Join a badge reel's bob to the strap that holds the card.

The bob is a small plastic barrel, 7.3 mm across, with a 2.1 mm hole on each side on one line through its middle; between them runs a 3.2 mm bore. The bob ends 3.7 mm below these holes. The strap hangs by an eyelet with a 3.6 mm bore, and its top edge lies 5.5 mm above the eyelet's centre. Bob and strap must not touch when they hang, the link must swing on the bob, and the strap must move freely on the link.

A card caught on a door handle pulls with 30 N, and the link may neither open nor let go. It is fitted after both neighbours are finished. Indoor wear, 20,000 a year.

A triangle of wire does it: its two ends enter the bob from the sides, and its lowest corner keeps the eyelet in the middle.

The wire is 1.5 mm mild steel, nickel plated, and loose in both the 2.1 mm holes and the 3.6 mm eyelet. Take the worst case, with the ends sliding freely in their holes. Half the pull then acts about 3 mm from the centre line: 15 x 3 = 45 N mm in the lowest corner, or 136 MPa before the curve is counted. The steel yields at 235 MPa or more.

The triangle is 11 mm wide and 11.4 mm high between wire centres. That clears the bob's sides and leaves about 3 mm between bob and strap. The corners are bent to 1.8 mm, and the ends stop 1 mm apart inside the bob.

A wire former bends it. Mild wire lets the assembler open it with pliers, hook it through eyelet and bob, and close it again.

The part in OpenSCAD (millimetres):

```openscad
// Link.

$fn = 96;

LINK_WIRE = 1.5;
LINK_L = 11.4;
LINK_W = 11;   // width between the wire's centres
LINK_R = 1.8;  // corners
LINK_GAP = 1;  // the gap inside the bob

LINK_TOP = LINK_W / 2 - LINK_R;
LINK_V = atan2(LINK_TOP, LINK_L - 2 * LINK_R);

BEND_STEPS = 48;

// stations along a bend: x, y and the angle of the wire's section
function bend(centre, from, to) = [
    for (i = [0 : BEND_STEPS])
        let (a = from + (to - from) * i / BEND_STEPS)
        [centre.x + LINK_R * cos(a), centre.y + LINK_R * sin(a), a]
];

course = concat(
    [[-LINK_GAP / 2, 0, 90]],
    bend([-LINK_TOP, -LINK_R], 90, 180 + LINK_V),
    bend([0, LINK_R - LINK_L], 180 + LINK_V, 360 - LINK_V),
    bend([LINK_TOP, -LINK_R], 360 - LINK_V, 450),
    [[LINK_GAP / 2, 0, 450]]
);

// round wire of diameter d along the stations of a path
module wire(path, d) {
    n = $fn;
    last = len(path) - 1;

    points = [
        for (p = path, j = [0 : n - 1])
            let (t = 360 * j / n, r = d / 2 * cos(t))
            [p[0] + r * cos(p[2]), p[1] + r * sin(p[2]), d / 2 * sin(t)]
    ];
    sides = [
        for (i = [0 : last - 1], j = [0 : n - 1])
            let (k = (j + 1) % n)
            [i * n + j, i * n + k, (i + 1) * n + k, (i + 1) * n + j]
    ];
    ends = [
        [for (j = [0 : n - 1]) n - 1 - j],
        [for (j = [0 : n - 1]) last * n + j]
    ];

    polyhedron(points = points, faces = concat(sides, ends), convexity = 4);
}

module link() {
    wire(course, LINK_WIRE);
}

link();
```
